The lift of our robot climbs a rack on the front of a square steel column with 8 mm walls. You design what stands between column and rack.

Take the rack's screw line as the datum.
- The rack is module 3, 29 x 29 mm and 2,318 long. It has 18 M8 screws at 125 mm pitch and a 6 mm pin at mid-length.
- Its back lies 11 mm behind the screw line, its pitch line 15 in front. Its underside must stand 14 mm off the column.
- Guide blocks run past, from 16 mm behind the screw line, 7.5 above the rack's underside.
- In front, a turning disc comes as near as 21 mm.

The pinion pushes along the rack with 9 kN at peak, and away from itself with 3.3 kN. The rack must run parallel to the guide rails beside it. Greased, behind bellows. 200 a year.

Flat bar of S355 is sawn to 2,318 mm and welded to the column. The column's own face is neither flat nor parallel enough for a rack. The bar brings spare metal, and once the column is stress-relieved its seat is milled in the same clamping as the rails' seats.

The seat is 14 mm high and 26 wide, from the rack's back to its pitch line. Behind it stands a shoulder, 2 mm high and 6 wide. The pinion's 3.3 kN presses the rack against this shoulder, so the screws needn't hold it sideways, and the fitter gets a straight edge to push against. The guide blocks pass 5.5 mm above it.

The bar is 32 mm wide in all and stays 6 mm from the disc in front.

Eighteen holes for M8 threads match the rack. The 6 mm hole in the middle takes the pin, which fixes the rack lengthwise.

CAD program (CadQuery, mm):

```python
"""Rack pad."""

from math import pi
import cadquery as cq


def row_of(pitch, count):
    return [(k - (count - 1) / 2) * pitch for k in range(count)]


PAD_T = 14
PAD_SHOULDER = 2
SHOULDER_W = 6
LIFT_MODULE = 3
RACK_TEETH = 246
RACK_W = 29
RACK_PAD_W = 32
RACK_L, RACK_HOLE_Y = RACK_TEETH * pi * LIFT_MODULE, -15  # holes from the pitch line
RACK_SCREWS = row_of(125, 18)
RACK_PIN = 6


def pad_bar(length, width, shoulder):
    """A flat bar with a seat milled along it, and a shoulder at that y."""
    back, high = shoulder - SHOULDER_W, PAD_T + PAD_SHOULDER
    section = [(back, 0), (back + width, 0), (back + width, PAD_T), (shoulder, PAD_T), (shoulder, high), (back, high)]
    return cq.Workplane("YZ").polyline(section).close().extrude(length / 2, both=True)


RACK_BACK = LIFT_MODULE - RACK_W - RACK_HOLE_Y  # from the rack's holes

pad = (
    pad_bar(round(RACK_L), RACK_PAD_W, RACK_BACK)
    .copyWorkplane(cq.Workplane("XY", origin=(0, 0, PAD_T)))
    .pushPoints([(x, 0) for x in RACK_SCREWS])
    .hole(8)  # tapped after welding; the drill runs on into the column's wall
    .pushPoints([(0, 0)])
    .hole(RACK_PIN)
)

result = pad
```
